Behind a heated wax tank, the cabinet's back has a service hatch 560 mm wide and 162 high that this part closes. From the hatch's centre, M4 threads are ready at x ±287.5, z ±66. A drip tray 529 mm wide passes out through the bottom of the hatch, its top edge at z -61.5, and must stay free. Hinge blocks sit on the back from z 92.5 up. An earth connection is needed at x -100, z 9, on the inner side. Warm air has to leave, yet no finger may reach the mains wiring inside. The yearly number is 300.

Nothing loads this cover, so it is a flat piece of 1.5 mm steel, laser cut with all its openings in one pass and powder coated.

At 590 x 177 mm it laps the hatch by 15 mm at the sides, where the screws are, and by 7.5 mm at top and bottom. Its top edge stays 4 mm under the hinge blocks.

A notch 532 mm wide in the lower edge lets the drip tray through, with 1.5 mm at each end and 1 mm above. The tray can stay in place when the cover comes off.

Two rows of 24 upright slots, 40 x 4 mm, give about 7,500 mm² of opening: cool air enters below and warm air leaves above. A 4 mm slot stops a finger. The rows are 80 mm apart, which leaves a plain band 40 mm high for the earth stud. Screw holes of 4.5 mm give the M4 screws some play.

The part in CadQuery (millimetres):

```python
"""Rear cover. z = 0 is the bench, 237 below the hatch's centre; the inner face lies at y = 0."""

import cadquery as cq

T = 1.5
HATCH_W = 560
HATCH_H = 162
SILL_Z = 156
HATCH_LAP = 15
HATCH_Z = SILL_Z + HATCH_H / 2
M4_HOLE = 4.5
PAN_LAP = 3
PAN_ENDS = 2 * (T + PAN_LAP)
DRIP_W = 520
DRIP_H = 18
COVER_SCREWS = [(x * (HATCH_W + HATCH_LAP) / 2, HATCH_Z + z * (HATCH_H / 2 - HATCH_LAP)) for x in (-1, 1) for z in (-1, 1)]

cover = (
    cq.Workplane("XZ", origin=(0, 0, HATCH_Z))
    .rect(HATCH_W + 2 * HATCH_LAP, HATCH_H + HATCH_LAP)
    .extrude(-T)
    .edges("|Y")
    .fillet(4)
)
vents = (
    cq.Workplane("XZ", origin=(0, 0, HATCH_Z + DRIP_H / 2))
    .rarray(20, 80, 24, 2)
    .slot2D(40, 4, 90)
    .extrude(-T)
)
drip_notch = (
    cq.Workplane("XZ", origin=(0, 0, SILL_Z))
    .rect(DRIP_W + PAN_ENDS + 3, 2 * (DRIP_H + T + 1))
    .extrude(-T)
    .edges("|Y")
    .fillet(1)
)
screw_holes = cq.Workplane("XZ").pushPoints(COVER_SCREWS).circle(M4_HOLE / 2).extrude(-T)

result = cover.cut(vents).cut(drip_notch).cut(screw_holes)
```
